- Job: one link plate of a small robot's track. It carries the tread and rolls under the wheels.
- Datum: chain pin line z = 0, track centre x = 0, z toward the ground.
- Chain: 06B-1, one shoe every 19.05 mm. Two tabs, 8 wide, reach x = ±13.5 with their outer face at z = 6.5 and 3.3 mm holes at x = ±9.525. Plates reach z = ±4.1, pins x = ±6.5; the connecting link's two pins reach x = 7.3 on the side of its clip.
- Rivets: two 3.2 mm blind rivets hold the shoe on the tabs. Their heads are 6.4 across and 1 high.
- Wheels run on the plane z = 0, between 9.1 and 30.2 mm from the centre on each side.
- Tread pad: lies at z = 8.9, with ten 2.6 mm studs at (±27.5, ±4.8), (±18.5, ±4.8) and (0, ±2.2).
- End caps: seat at x = ±31.5, each with a slot 10.2 wide from z = 5.1 to 7.6, and a catch ledge 3.2 deep.
- Load: 82 N along the track on one end, if that end jams.
- Dusty indoor floors. 16,400 a year.

16,400 a year pay for a mould. Acetal slides well and is springy enough for snap hooks.

The shoe is 63 x 18.4, which leaves 0.65 mm to the next one. A 1.4 mm skin carries four lengthwise ribs down to z = 0. They stand at 14 to 15.6 and 29.9 to 31.5 mm from the centre, the outer pair at the wheels' very edge. All ribs have 1° of draft.

A jammed end tries to twist the shoe on the chain. Four ribs therefore cross its middle, and the inner two take the tabs between them with 0.15 mm play a side, so the rivets don't hold the twist alone. I estimate 47 MPa in these ribs at 82 N, still to be tested. A notch 13.2 wide and 4.4 high clears the chain. The connecting link's longer pins reach past its width, but end 0.9 mm short of the notched ribs along the track.

Rivet heads sink into seats 7 across and 1.1 deep, under the pad. Each end has a tenon and two hooks for its cap.

The part in FreeCAD (millimetres):

```python
"""Track shoe."""

import math
import FreeCAD as App
import Part
from FreeCAD import Vector

Z = Vector(0, 0, 1)
SIDES = (-1, 1)
CHAIN_P = 9.525
CHAIN_OUTER = 11
CHAIN_PLATE_T = 1.1
TAB_Z, TAB_X, TAB_W = 6.5, 13.5, 8
RIVET_HOLE = 3.3
RIVET_SEAT = (7, 1.1)
SHOE_W, SHOE_L, SHOE_H, SHOE_SKIN, SHOE_RIB, PAD_T = 63, 18.4, 10.5, 1.4, 1.6, 1.6
SHOE_TOP = SHOE_H - PAD_T
SHOE_UNDER = SHOE_TOP - SHOE_SKIN
CROSS_RIB_FOOT, CROSS_RIB_NOTCH, TAB_PLAY = 1.5, (6.6, 4.4, 2), 0.15  # the notch (half width, height, corner) clears the chain
PAD_STUD, PAD_STUDS = (2.6, 3.4, 1.1), [(x, s * y) for x, y in ((-27.5, 4.8), (-18.5, 4.8), (0, 2.2), (18.5, 4.8), (27.5, 4.8)) for s in SIDES]  # stem, barb, its height
TENON = (3, 5.6, 2.3)
PRONG_Y, PRONG_T, PRONG_L, PRONG_CATCH, CAP_LEDGE, CAP_PLAY = 5, 0.9, 4.4, 0.4, 3.2, 0.1


def block(x0, x1, y0, y1, z0, z1):
    corner = Vector(min(x0, x1), min(y0, y1), min(z0, z1))
    return Part.makeBox(abs(x1 - x0), abs(y1 - y0), abs(z1 - z0), corner)


def holes(d, points, way, depth):
    return [Part.makeCylinder(d / 2, depth, Vector(*p), way) for p in points]


def rib(x0, x1, y0, y1, root, tip):
    """A moulded rib from z = root to z = tip, with one degree of draft."""
    lean = abs(tip - root) * math.tan(math.radians(1))
    x0, x1 = sorted((x0, x1))
    y0, y1 = sorted((y0, y1))
    ends = []
    for z, less in ((root, 0), (tip, lean)):
        a, b, c, d = x0 + less, x1 - less, y0 + less, y1 - less
        ends.append(Part.makePolygon([Vector(a, c, z), Vector(b, c, z), Vector(b, d, z), Vector(a, d, z), Vector(a, c, z)]))
    return Part.makeLoft(ends, True, True)


PRONG = [(-1, PRONG_Y - PRONG_T), (PRONG_L, PRONG_Y - PRONG_T), (PRONG_L, PRONG_Y), (CAP_LEDGE + CAP_PLAY, PRONG_Y + CAP_PLAY + PRONG_CATCH), (CAP_LEDGE + CAP_PLAY, PRONG_Y), (-1, PRONG_Y)]
RIVETS = [(s * CHAIN_P, 0, SHOE_TOP - RIVET_SEAT[1]) for s in SIDES]


def make_track_shoe():
    """z = 0 is the chain's pin line and the face that the wheels run on. Four ribs cross the middle; the inner two take the link's tabs between them."""
    under, (notch_x, notch_z, notch_r), inner, beside_tab = SHOE_UNDER, CROSS_RIB_NOTCH, TAB_X + 0.5, TAB_W / 2 + TAB_PLAY
    plate = rib(-SHOE_W / 2, SHOE_W / 2, -SHOE_L / 2, SHOE_L / 2, under, SHOE_TOP)
    parts = []
    for s in SIDES:
        for x in (inner + SHOE_RIB, SHOE_W / 2):
            parts.append(rib(s * (x - SHOE_RIB), s * x, -SHOE_L / 2, SHOE_L / 2, under, 0))
        parts.append(rib(1 - SHOE_W / 2, SHOE_W / 2 - 1, s * (SHOE_L / 2 - 0.3 - SHOE_RIB), s * (SHOE_L / 2 - 0.3), under, CROSS_RIB_FOOT))
        parts.append(rib(-inner - 1, inner + 1, s * beside_tab, s * (beside_tab + SHOE_RIB), under, notch_z))
        parts.append(block(s * (CHAIN_OUTER / 2 - CHAIN_PLATE_T), s * (inner + 1), -beside_tab - 1, beside_tab + 1, TAB_Z, under))
        parts.append(block(s * (SHOE_W / 2 - 1), s * (SHOE_W / 2 + TENON[0]), -TENON[1] / 2, TENON[1] / 2, under - TENON[2], under))
        for e in SIDES:
            points = [Vector(s * (SHOE_W / 2 + x), e * y, under) for x, y in PRONG]
            prong = Part.Face(Part.makePolygon(points + points[:1]))
            parts.append(prong.extrude(Z * -TENON[2]))
    shoe = plate.multiFuse(parts).removeSplitter()

    notch = block(-notch_x, notch_x, -SHOE_L, SHOE_L, -notch_z, notch_z)
    notch = notch.makeFillet(notch_r, [e for e in notch.Edges if e.BoundBox.YLength > SHOE_L])
    cuts = [notch]
    cuts += holes(RIVET_SEAT[0], RIVETS, Z, RIVET_SEAT[1])  # the pad covers the rivets' heads
    cuts += holes(RIVET_HOLE, RIVETS, Z * -1, SHOE_TOP - TAB_Z)
    cuts += holes(PAD_STUD[0], [(*p, under) for p in PAD_STUDS], Z, SHOE_SKIN)
    return shoe.cut(cuts).removeSplitter()


result = make_track_shoe()
Part.show(result)
```
